A drone's formed canopy is lowered by hand over six guides, which centre it on its gasket; latches hold it down.
- Datum: the canopy's inner face at its rim, which sits 4 mm above the deck when shut. The face leans inward by 3 degrees going up.
- The gasket is glued to the deck. Its inner edge lies up to 6.1 mm inboard of the datum, and it is 6 mm high before it is squeezed.
- The deck is a 3 mm plate, open from below during assembly.
- Free room: 40 mm inboard of the datum and 60 mm high.
- The guide must catch a canopy that comes down a few millimetres off, and must not jam it.
- 600 pieces a year.

The guide has to stand inside the gasket yet touch the canopy outside it, so it is a block with an overhanging nose. The nose starts 7 mm above the deck, 1 mm over the free gasket. Its face follows the canopy's lean with about 0.6 mm of play, enough to centre without jamming.

Above 19 mm the face slopes back by 6.3 mm over 12 mm of height. This catches a canopy that is set down out of place. The block is 30 mm wide, so it can't dent the thin wall at one point.

Sintered PA12 forms the overhang without a tool and is kind to the canopy's plastic. Two 2.3 mm holes, 20 mm apart and 8 mm deep, take 2.9 mm tapping screws from under the deck, so no head stands in the canopy's way.

The model, in FreeCAD:

```python
"""Canopy guide. x runs outward and z up from the deck's top; the canopy's inner face at its rim is at x = 13.8, z = 4 when shut."""

import FreeCAD as App
import Part
from FreeCAD import Vector

UP = Vector(0, 0, 1)
GASKET_T = 6
CANOPY_HALF = 192
CANOPY_WALL = 2
CANOPY_PANELS = [(123, 49, 1.8), (117, 33, 3.6)]  # half width, height, how far proud; raised, not sunk
GUIDE_X = 178
GUIDE_SCREW_Y = 10


reach = CANOPY_HALF + CANOPY_PANELS[0][2] - CANOPY_WALL - GUIDE_X - 0.7
half = GUIDE_SCREW_Y + 5
outline = [(-8, 0), (1, 0), (1, GASKET_T + 1), (reach, GASKET_T + 1), (reach - 0.7, 19), (reach - 7, 31), (2, 31), (-8, 13)]
profile = Part.makePolygon([Vector(x, -half, z) for x, z in outline + outline[:1]])
guide = Part.Face(profile).extrude(Vector(0, 2 * half, 0))
for y in (-GUIDE_SCREW_Y, GUIDE_SCREW_Y):
    guide = guide.cut(Part.makeCylinder(2.3 / 2, 8, Vector(-4, y, 0), UP))

result = guide
Part.show(result)
```
